Outer half of a toy robot's left thigh, carrying about 2 N; widths run outward from its joint with the inner half, heights from the hip axis. The hip journal tapers from 6.84 mm at 3 mm out to 6.73 at 7.3, then a 4.6 mm spigot runs to 9.2 and takes a 7 mm washer; 49 mm below, the knee journal measures 7.3 mm at the joint and grows from 7.45 at 6 to 7.55 at 9.95, where the land on the shin's cheek stands, the shin's front rim lies 1.7 mm under the knee axis and must be cleared in a 15 degree swing, and a 5 mm link centred on the joint runs 11 mm behind both axes; the 3 mm steel pin in its upper eye ends 3 mm outward of the joint. Two 0.8 mm motor leads run down inside the thigh and leave ahead of the knee. The inner half brings 2.34 mm pegs (12 ahead, 36 below; 9 ahead, 6.5 above) and a 4.6 mm screw boss (4.6 ahead, 13 below), and a coloured cover is cemented in at 12.8 mm, so that a child cannot pull it off, and is held while the cement sets by two hooks, 8 mm below the hip, that catch 4.6 mm deeper; yearly need 100,000.

I mould it in ABS with 1.5 mm walls; bores, recess and bosses draw square to the joint.

The hip bore follows the journal's taper with 0.15 mm of play on the diameter. It ends in a 1.5 mm floor from 7.5 to 9.0 mm, which the washer keeps on with 0.2 mm free on each face, 0.4 mm of end play in all. The knee end is a tongue 9.8 mm deep, 0.15 mm clear of the land on the shin's cheek, and its bore opens outward with the same 0.15 mm.

The front edge is cut at 15 degrees, so it lies flat over the shin's rim, 0.1 mm off, at the end of the swing. Behind the knee a slot 2.9 mm deep clears the link's half thickness by 0.4 mm.

A tube with a cup centres the inner half's boss and takes the screw head in a well. Both the hip's and this screw lie inside the cover's recess. Two ribs beside small windows give the cover's hooks their ledges.

The part in build123d (millimetres):

```python
"""Thigh outer left."""

import math
from bisect import bisect
from functools import cache
from itertools import accumulate
from build123d import *

WALL = 1.5
DRAFT = 1.0
CORE_DRAFT = 0.7                # bosses, bores and deep flat faces
SHUT_OFF = 3.5                  # the edges of openings, where the mould's halves shut on each other
PLAY = 0.2                      # running clearance a side between mouldings
CLOSE = 0.15
LEAD_IN = 0.4
SEAM = 0.1                      # round a cover in its recess
PEG_D = 2.4
CLEAR_D = 2.6
BOSS_D, WELL_D, TUBE_D, WELL_FLOOR, SPIGOT = 4.6, 5, 7.2, 1.8, 0.8
LEG_X = 28
HIP_Z = 135
THIGH = 49
STRIDE = 15
KNEE_Z = HIP_Z - THIGH * math.cos(math.radians(STRIDE))
LINK_HALF = 2.5
THIGH_ROWS = [(-53, -20, 8, 12.8, 12, 4.8), (-40, -20.3, 9.3, 13.2, 12, 4.4), (-28, -20.6, 12.3, 14, 12, 3.7), (-14, -20, 15.3, 14.6, 12, 3.2), (0, -17.8, 16, 14.4, 11.9, 3.1),
              (7, -15, 14, 13.2, 11.6, 3), (11.5, -11, 10.3, 11.2, 10.4, 2.8), (14.1, -6, 5.4, 7.5, 7.4, 2.5), (14.9, -2, 1.4, 2.2, 2.2, 2.2)]
THIGH_SCREW, THIGH_PEGS, KNEE_HALF = (-4.6, -13), [(-12, -36), (-9, 6.5)], 9.8
TRIM_X, TRIM_SEAT = -2.5, 12.8
TRIM = [(7, 6, 3), (7.3, -13.5, 14), (12, -22.5, 3), (7, -26.3, 3.5), (0, -22.6, 4), (-7, -26.3, 3.5), (-12, -22.5, 3), (-7.3, -13.5, 14), (-7, 6, 3)]
HOOK_X = 6.65
HOOK_Y = -8
HOOK_HALF = 1.6
HOOK_DROP = 4.6
SHIN_TOP = 86
HUB_R = 10.5


def sin(degrees):
    return math.sin(math.radians(degrees))


def cos(degrees):
    return math.cos(math.radians(degrees))


def tan(degrees):
    return math.tan(math.radians(degrees))


def polar(r, degrees, about=(0, 0)):
    return about[0] + r * cos(degrees), about[1] + r * sin(degrees)


def even(rows, step):
    """Rows at even steps, on curves that pass through the given ones and never overshoot them."""
    steps = [math.hypot(b[0] - a[0], max(abs(v - u) for u, v in zip(a[1:], b[1:]))) for a, b in zip(rows, rows[1:])]
    rates = [[(v - u) / h for u, v in zip(a, b)] for a, b, h in zip(rows, rows[1:], steps)]
    slopes = [rates[0], *([2 * p * q / (p + q) if p * q > 0 else 0 for p, q in zip(a, b)] for a, b in zip(rates, rates[1:])), rates[-1]]
    out, count = [], max(round(sum(steps) / step), 5)
    for i in range(count):
        s, k = i * sum(steps) / (count - 1), 0
        while k < len(steps) - 1 and s > steps[k]:
            s, k = s - steps[k], k + 1
        t, h = s / steps[k], steps[k]
        out.append([(1 + 2 * t) * (1 - t) ** 2 * a + t * (1 - t) ** 2 * h * p + t * t * (3 - 2 * t) * b + t * t * (t - 1) * h * q for a, b, p, q in zip(rows[k], rows[k + 1], slopes[k], slopes[k + 1])])
    return out


def inset_rows(rows, by, ways):
    """Rows moved in square to the skin. ways: for each size after the station, the way that is outward."""
    out = []
    for k, row in enumerate(rows):
        a, b = rows[max(k - 1, 0)], rows[min(k + 1, len(rows) - 1)]
        slopes = [way * (b[i] - a[i]) / (b[0] - a[0]) for i, way in enumerate(ways, 1)]
        mean = sum(slopes) / len(slopes)
        shift = by * mean / math.hypot(1, mean)
        out.append((row[0] + shift, *(v + way * (s * shift - by * math.hypot(1, s)) for v, way, s in zip(row[1:], ways, slopes)), *row[len(ways) + 1:]))
    return out


def bow(y, fine, count=12):
    """The closed section at y whose curved side follows the dense points (x, z), from the parting back to it."""
    fine = [Vector(x, y, z) for x, z in fine]
    run = [0, *accumulate((b - a).length for a, b in zip(fine, fine[1:]))]
    spots = [(bisect(run, s := run[-1] * k / count) - 1, s) for k in range(1, count)]
    points = [fine[0], *(fine[i] + (fine[i + 1] - fine[i]) * ((s - run[i]) / (run[i + 1] - run[i])) for i, s in spots), fine[-1]]
    ways = [Vector(-tan(3 * DRAFT), 0, way).normalized() * (run[-1] / count) for way in (1, -1)]
    return Wire([Edge.make_spline(points, ways, parameters=list(range(count + 1)), scale=False), Edge.make_line(fine[-1], fine[0])])


def arch(y, x0, x1, high, n):
    """A section that rises from the parting with draft; n = 2 is an ellipse, 4 nearly square."""
    fine = []
    for k in range(181):
        rise = sin(k) ** (2 / n) if 0 < k < 180 else 0
        half = (x1 - x0) / 2 - tan(2 * DRAFT) * high * rise
        fine.append(((x0 + x1) / 2 + half * math.copysign(abs(cos(k)) ** (2 / n), cos(k)), high * rise))
    return bow(y, fine)


def skin(rows, half=1, inset=0, step=4):
    """Half of a sculpted body, lofted along Y and standing on the parting. half: 1 takes the first height of each row, -1 the second."""
    rows = inset_rows([(*r[:3], r[3 if half > 0 else 4], r[5]) for r in rows], inset, (-1, 1, 1))
    return Solid.make_loft([arch(*row) for row in even(rows, step)])


def outline(points):
    """A closed outline through corners (x, y) or (x, y, radius)."""
    marks = []
    for k, p in enumerate(points):
        before, here, after = (Vector(*q[:2]) for q in (points[k - 1], p, points[(k + 1) % len(points)]))
        r, a, b = p[2] if len(p) > 2 else 0, (before - here).normalized(), (after - here).normalized()
        half = a.get_angle(b) / 2
        marks.append((here + a * (r / tan(half)), here + (a + b).normalized() * (r / sin(half) - r), here + b * (r / tan(half))) if r else (here,))
    edges = []
    for mark, following in zip(marks, marks[1:] + marks[:1]):
        edges += [Edge.make_three_point_arc(*mark)] if len(mark) > 1 else []
        edges.append(Edge.make_line(mark[-1], following[0]))
    return Wire(edges)


def grown(points, by):
    """The points of an outline, moved outward by a distance."""
    turn = math.copysign(1, sum(a[0] * b[1] - a[1] * b[0] for a, b in zip(points, points[1:] + points[:1])))
    out = []
    for k, p in enumerate(points):
        before, here, after = (Vector(*q[:2]) for q in (points[k - 1], p, points[(k + 1) % len(points)]))
        a, b = (here - before).normalized(), (after - here).normalized()
        n, m = Vector(a.Y, -a.X) * turn, Vector(b.Y, -b.X) * turn
        q = here + (n + m) * (by / (1 + n.dot(m)))
        convex = math.copysign(1, a.cross(b).Z * turn)
        out.append((q.X, q.Y, max(p[2] + by * convex, 0.15)) if len(p) > 2 and p[2] else (q.X, q.Y))
    return out


def rect(x0, x1, y0, y1, r=0):
    return [(x0, y0, r), (x1, y0, r), (x1, y1, r), (x0, y1, r)]


def moved(points, x=0, y=0, angle=0):
    """Points turned about the origin, then shifted."""
    return [(x + p[0] * cos(angle) - p[1] * sin(angle), y + p[0] * sin(angle) + p[1] * cos(angle), *p[2:]) for p in points]


def tiers(points, levels, line=outline, ruled=True):
    """A body through an outline at levels (z, how far it is moved in there)."""
    return Solid.make_loft([Pos(0, 0, z) * line(grown(points, -by)) for z, by in levels], ruled=ruled)


def mesa(points, z0, z1, draft=DRAFT, line=outline):
    """An outline raised from z0 to z1, narrowing by its draft; with a negative draft it widens."""
    if not draft:
        return Solid.extrude(Face(Pos(0, 0, z0) * line(points)), (0, 0, z1 - z0))
    return tiers(points, [(z0, 0), (z1, abs(z1 - z0) * tan(draft))], line)


def rib(points, z0, z1):
    """A rib with its edge at z0 that thickens toward its root at z1."""
    return mesa(points, z0, z1, -CORE_DRAFT)


def turned(profile, at=(0, 0)):
    """A body of revolution about Z at a place, from its profile (radius, z)."""
    return Solid.revolve(Pos(*at) * (Plane.XZ * Face(outline(profile))), 360, Axis((*at, 0), (0, 0, 1)))


def mouth(at, d, z, way, size=LEAD_IN):
    """The lead-in of a hole that begins at z and runs the given way."""
    return turned([(0, z - way * 0.1), (d / 2 + size + 0.1, z - way * 0.1), (d / 2 - 0.1, z + way * (size + 0.1)), (0, z + way * (size + 0.1))], at)


def post(at, d, z0, z1, draft=CORE_DRAFT):
    """A round post, d across at z0, that narrows toward z1; with a negative draft it widens."""
    return turned([(0, z0), (d / 2, z0), (d / 2 - abs(z1 - z0) * tan(draft), z1), (0, z1)], at)


def hoop(at, outer, inner, z0, z1, draft=CORE_DRAFT):
    """A ring with its edge at z0 that thickens toward its root at z1."""
    more = abs(z1 - z0) * tan(draft)
    return turned([(inner / 2, z0), (outer / 2, z0), (outer / 2 + more, z1), (inner / 2 - more, z1)], at)


def clipped(shape, *others):
    """What a shape has in common with the others."""
    for other in others:
        shape = Compound(shape.intersect(other).solids())
    return shape


def peg_hole(at, depth, d=PEG_D, mouth=0):
    """Straight where its peg sits, and cored on with draft."""
    return turned([(0, mouth), (d / 2, mouth), (d / 2, mouth + 2.8), (d / 2 - depth * tan(DRAFT), mouth + depth), (0, mouth + depth)], at)


def tube(at, meet, root=32, draft=CORE_DRAFT):
    return post(at, TUBE_D, meet - SPIGOT, root, -draft)


def well(at, meet, mouth=32):
    floor, cup = meet + WELL_FLOOR, BOSS_D / 2 + 0.1
    return turned([(0, meet - SPIGOT), (cup + 0.1, meet - SPIGOT), (cup, meet), (CLEAR_D / 2, meet), (CLEAR_D / 2, floor), (WELL_D / 2, floor), (WELL_D / 2 + (mouth - floor) * tan(CORE_DRAFT), mouth), (0, mouth)], at)


def past_parting(features):
    """What bosses and pins have beyond the parting, where they reach into the other half."""
    return [s for f in features if f.bounding_box().min.Z < -0.01 for s in f.split(Plane.XY, Keep.BOTTOM).solids()]


HIP_FLOOR = LEG_X + 7.5         # the thigh's floor under the hip screw's washer
HIP_ROOT, HIP_TAPER = LEG_X - 12.2, 0.012   # where the hip's journal begins, and what its radius loses in a millimetre


def hip_radius(z):
    """Of the hip's journal, at a distance from the middle of the pelvis."""
    return TUBE_D / 2 - HIP_TAPER * (z - HIP_ROOT)


KNEE = (0, -THIGH)
KNEE_MEET = 3.5
KNEE_D = TUBE_D + 2 * (KNEE_MEET + SPIGOT) * tan(CORE_DRAFT)               # the shin's journal, on the parting


@cache
def thigh_skin(half, inset=0):
    return skin(THIGH_ROWS, half, inset)


def knee_tongue(inset=0):
    """The part of the thigh that turns between the shin's hubs and closes the gap in front."""
    front = [(*polar(17.6, a, KNEE), 12) for a in (188, 168)]
    line = [(*polar(17.4, 203, KNEE), 1.7), *front, (-13.5, -THIGH + 16, 1.7), (6, -THIGH + 16, 1.7), (7.6, -THIGH - 1, 8), (3, -THIGH - 7.6, 6)]
    return mesa(grown(line, -inset), 0, KNEE_HALF - inset, CORE_DRAFT)


def thigh_body(half, inset=0):
    """Its front edge comes down on the shin at the end of the stride."""
    front = moved([(-30, SHIN_TOP - KNEE_Z + SEAM), (-6, SHIN_TOP - KNEE_Z + SEAM)], *KNEE, -STRIDE)
    line = grown([*front, (4, -THIGH + 7.2), (30, -THIGH + 13), (30, 30), (-30, 30)], -inset)
    upper = clipped(thigh_skin(half, inset), mesa(line, 0, 16, CORE_DRAFT)).cut(post(KNEE, 2 * (HUB_R + 0.4 + inset), 0, 16, -CORE_DRAFT))
    return upper.fuse(knee_tongue(inset))


def thigh_notches():
    """The slot for the link behind the knee, and the way down for the motor's leads."""
    slot = [(5.6, -THIGH - 3), (14, -THIGH - 3), (14, -THIGH + 16.5), (3, -THIGH + 16.5), (3, -THIGH + 5.5), (5.3, -THIGH + 2.4)]
    return [mesa(slot, 0, LINK_HALF + 0.4, 0), mesa(rect(-12.5, -6.5, -THIGH - 9, -THIGH - 4), 0, 2.2, 0)]


def hip_window(half):
    """The opening behind the hip for the pelvis's pin and the link's eye."""
    line = [(6.5, -9.2, 0.5), (20, -9.2), (20, 16), (6.5, 16)]
    return mesa(line, 0, LINK_HALF + 0.8, SHUT_OFF) if half > 0 else mesa(line, 0, 14, -SHUT_OFF)


def knee_bore():
    return post(KNEE, KNEE_D + CLOSE, 0, 12, -CORE_DRAFT).fuse(mouth(KNEE, KNEE_D + CLOSE + 0.2, KNEE_HALF, -1, 0.3))


def trim_line():
    return moved(TRIM, TRIM_X)


@cache
def make_thigh_outer_left():
    floor, catch = HIP_FLOOR - LEG_X, HOOK_X + SEAM
    bore = lambda z: (hip_radius(LEG_X + z) + CLOSE / 2, z)
    at_hook = lambda s, x0, x1, half: moved(rect(*sorted((s * x0, s * x1)), -half, half), TRIM_X, HOOK_Y)
    ledges = [rib(at_hook(s, catch + 0.05, catch + 1.3, HOOK_HALF + 0.9), TRIM_SEAT - HOOK_DROP, 13) for s in (-1, 1)]
    windows = [mesa(at_hook(s, catch - 1.8, catch, HOOK_HALF + PLAY), 7, 14, 0) for s in (-1, 1)]
    inside = [*ledges, mesa(grown(trim_line(), 1), TRIM_SEAT - WALL, 16, 0), post((0, 0), 10, 3.5, 16, -CORE_DRAFT), hoop(KNEE, 10, 6, 0, 12), tube(THIGH_SCREW, 0, 16), *(post(at, BOSS_D, 0, 16, -CORE_DRAFT) for at in THIGH_PEGS)]
    with BuildPart() as part:
        add(thigh_body(1))
        add(thigh_body(1, WALL).cut(*inside), mode=Mode.SUBTRACT)
        add(past_parting(inside))
        add([trim_recess(), *thigh_notches(), hip_window(1), well(THIGH_SCREW, 0), knee_bore(), *(peg_hole(at, 10.8) for at in THIGH_PEGS), *windows], mode=Mode.SUBTRACT)
        add(turned([(0, 3), bore(3), bore(floor), (BOSS_D / 2 + PLAY, floor), (BOSS_D / 2 + PLAY, floor + WALL), (3.8, floor + WALL), (3.9, 16), (0, 16)]), mode=Mode.SUBTRACT)
    return part.part


def trim_recess():
    return mesa(grown(trim_line(), SEAM), TRIM_SEAT, 17, 0)


result = make_thigh_outer_left()
```
